At the front of a roughness pick-up, this nose carries the skid that slides on the work and guards the thin stylus arm. Datum: middle of the body's front face; x forward, z up, mm.

- Body: Ø9. Its face has a round-ended slot 6 × 1.5, 1 deep, centred at z −0.7, and M1.6 threads at y ±2.2, z 1.4 for screws with Ø2.5 heads.
- Height, side and roll must repeat within 0.02 when the nose is refitted.
- Arm: Ø1, axis z −3.0, ending at x 18.3. The stylus, Ø0.5, points down at x 17.5 to the work at z −6.8. It moves 0.2 down and 0.16 up, and must be stopped before 0.4 up.
- Skid: a plate 4.1 × 2.7 × 1 with R0.6 corners, from x 15.5 to 19.6, its back at z −5.8, with a Ø1.2 hole round the stylus. It takes 0.4 N upward.
- Workshop air and oily hands. 3,000 a year.

A slim channel on a round cap is slow to mill from bar, so at 3,000 a year I mould it from stainless powder and sinter it. Sintering doesn't hold 0.02 mm, so the faces that place the skid keep stock and are milled afterwards: the back, the key and the skid's pocket.

The key is 5.98 × 1.48 mm in the body's 6 × 1.5 mm slot and 0.8 mm deep, so it never bottoms. It fixes height, side and roll; the two counterbored screws only clamp. Its play of 0.01 mm all round still allows a roll of 0.01 / 2.25 = 0.0044 rad each way, which would shift the skid's face, 6.1 mm below the key, by 0.054 mm in all. So whenever the nose is fitted, turn it clockwise as far as the slot lets it and hold it there while the screws are tightened; that takes up the play in height and side too.

From the 3 mm thick cap a neck 3 mm wide reaches forward to a toe of 3.5 mm. A channel 1.7 mm wide runs along it, open below, and gives the arm 0.35 mm of room above and at the sides. That clears the working swing, and its roof is the upper stop. Beside the channel 0.65 mm of wall remains. The pocket is 0.3 mm deep, so most of the skid's thickness stands below the toe.

The part in CadQuery (millimetres):

```python
"""Detector nose. Here x runs backward and z up from the work; the middle of the body's front face lies at x = -7.5, z = 6.8."""

import math
import cadquery as cq

SIDES = (-1, 1)


def tan(degrees):
    return math.tan(math.radians(degrees))


GLUE = 0.05
SMALL_CLEAR = 1.8
DETECTOR_D = 9
DETECTOR_Z = 6.8
TUBE_X = (-7.5, 31.5)
CAP_X, NECK_D, TOE_X, TOE_W = -10.5, 3, (-27.5, -23), 3.5
NOSE_SCREWS = [(side * 2.2, DETECTOR_Z + 1.4) for side in SIDES]
NOSE_KEY, NOSE_KEY_Z, KEY_PLAY = (6, 1.5, 1), 6.1, (0.02, 0.02, 0.2)  # a milled key on the nose fits this slot in the body's face
SKID_SEAT, SKID_W, SKID_CORNER, TOE_Z = (TOE_X[0] + 0.4, TOE_X[1]), 2.7, 0.6, 0.7  # the skid is bonded in a milled pocket of the toe
SKID_T = 1
ARM_X = (-25.8, 22)
ARM_D = 1
ARM_Z = 3.8
NECK_Z = ARM_Z + 0.1
ARM_PLAY = 0.35


def section(x, y=0, z=0):
    """A workplane across the nose, facing +x, with its origin at the given place."""
    return cq.Workplane("YZ", origin=(x, y, z))


def bar(x, d, bottom):
    """A round bar along x at the neck's height, with a square-sided web down to bottom."""
    length = x[1] - x[0]
    web = section(x[0], z=(bottom + NECK_Z) / 2).rect(d, NECK_Z - bottom).extrude(length)
    return section(x[0], z=NECK_Z).circle(d / 2).extrude(length).union(web)


def nose_key(wide, high, deep):
    """The round-ended key that sets the nose's height, side and roll on the body."""
    return section(TUBE_X[0], z=NOSE_KEY_Z).slot2D(wide, high).extrude(deep)


def nose_holes():
    """The nose's two counterbored screw holes."""
    start = section(CAP_X - 1).pushPoints(NOSE_SCREWS)
    holes = start.circle((SMALL_CLEAR + 0.1) / 2).extrude(TUBE_X[0] - CAP_X + 2, taper=0.5)
    bores = section(CAP_X - 1).pushPoints(NOSE_SCREWS).circle(2.7 / 2).extrude(2, taper=0.5)
    return holes.union(bores)


def arm_channel():
    """A round-topped channel, open below, with 1 degree of draft on its sides."""
    r = ARM_D / 2 + ARM_PLAY
    foot = r + ARM_Z * tan(1)
    return (
        section(ARM_X[0] - 0.7)
        .moveTo(-foot, 0)
        .lineTo(foot, 0)
        .lineTo(r, ARM_Z)
        .threePointArc((0, ARM_Z + r), (-r, ARM_Z))
        .close()
        .extrude(-ARM_X[0])
    )


def skid_pocket():
    """The round-cornered pocket for the skid, open towards the neck."""
    x = (SKID_SEAT[0] - GLUE / 2, CAP_X)
    return (
        cq.Workplane("XY", origin=((x[0] + x[1]) / 2, 0, 0))
        .box(x[1] - x[0], SKID_W + GLUE, SKID_T, centered=(True, True, False))
        .edges("|Z")
        .fillet(SKID_CORNER)
    )


nose = (
    section(CAP_X, z=DETECTOR_Z)
    .circle(DETECTOR_D / 2)
    .extrude(TUBE_X[0] - CAP_X)
    .union(bar((TOE_X[1], CAP_X), NECK_D, ARM_Z - ARM_D))
    .union(bar(TOE_X, TOE_W, TOE_Z))
    .cut(arm_channel())  # channel for the arm
    .cut(nose_holes())
    .union(nose_key(*[size - play for size, play in zip(NOSE_KEY, KEY_PLAY)]))
    .cut(skid_pocket())
)

result = nose
```
